A syringe pump finds its home position when a blade on the moving carriage enters a slotted light barrier. Design the blade.

The datum is a guide rod's axis and the seat on the carriage.
- The seat is a recess 8.4 mm wide, centred 14 mm in front of the rod. It runs from 16 mm to the left of the rod to 1.5 mm to its right. It takes a 2.9 mm tapping screw 11 mm to the left of the rod.
- The barrier's slot is 5 mm wide and centred on the rod. It is open at the rear and reaches from 11.2 to 19 mm in front of it.
- The barrier's bracket, on the same rod, ends 5 mm below the light beam. For the blade it has an opening 14.6 mm wide, centred on the rod, that starts 9 mm in front of it. The carriage's bushing stands 5.5 mm above the seat.
- After the signal the carriage may run on by 9.1 mm, and must not hit the bracket.

It carries no load but gets splashed. 40 a year.

The height follows from the overrun. Bushing, bracket and run-on need 5.5 + 5 + 9.1 = 19.6 mm between seat and beam at the signal. A blade 22 mm tall leaves 2.4 mm.

An opaque, stiff blade that shrugs off splashes is easiest in sheet, so it is laser-cut from 2 mm stainless 304 and bent once. In the 5 mm slot it has 1.5 mm of air on each side. At 8 mm wide it reaches from 10 to 18 mm in front of the rod, which leaves 1 mm to the slot's floor and 1 mm to the bracket behind the blade. The same width fits the recess with 0.2 mm on each side, so one screw is enough to keep the blade square.

The foot ends 15 mm from the blade's middle. Its 3.4 mm hole is 6 mm clear of the bend, so the hole stays round and the screw's head lies flat. The inner bend radius is 2 mm, equal to the thickness.

CAD program (FreeCAD, mm):

```python
"""Flag. The blade that breaks the light barrier stands at x = 0. The seat is at z = 0, and the guide rod's axis at x = 0, y = 14."""

import math

import FreeCAD as App
import Part
from FreeCAD import Vector

M3_CLEAR = 3.4
FLAG_T = 2
FLAG_W = 8
FLAG_H = 22
FLAG_FOOT = 15
FLAG_HOLE = 11
FLAG_BEND = 2


def at(x, z):
    """A point of the profile, on the flag's side at low y."""
    return Vector(x, -FLAG_W / 2, z)


def bend(r):
    """A quarter arc about the bend's axis, from the foot up to the blade."""
    x, z = -FLAG_T / 2 - FLAG_BEND, FLAG_T + FLAG_BEND
    c = r * math.sqrt(0.5)
    return Part.Arc(at(x, z - r), at(x + c, z - c), at(x + r, z)).toShape()


t = FLAG_T
outer = bend(FLAG_BEND + t)
inner = bend(FLAG_BEND)
foot_x = -t / 2 - FLAG_BEND
blade_z = t + FLAG_BEND
angle = Part.Wire([
    Part.LineSegment(at(-FLAG_FOOT, 0), at(foot_x, 0)).toShape(),
    outer,
    Part.LineSegment(at(t / 2, blade_z), at(t / 2, FLAG_H)).toShape(),
    Part.LineSegment(at(t / 2, FLAG_H), at(-t / 2, FLAG_H)).toShape(),
    Part.LineSegment(at(-t / 2, FLAG_H), at(-t / 2, blade_z)).toShape(),
    inner,
    Part.LineSegment(at(foot_x, t), at(-FLAG_FOOT, t)).toShape(),
    Part.LineSegment(at(-FLAG_FOOT, t), at(-FLAG_FOOT, 0)).toShape(),
])
part = Part.Face(angle).extrude(Vector(0, FLAG_W, 0))
part = part.cut(Part.makeCylinder(M3_CLEAR / 2, t, Vector(-FLAG_HOLE, 0, 0)))

result = part
Part.show(result)
```
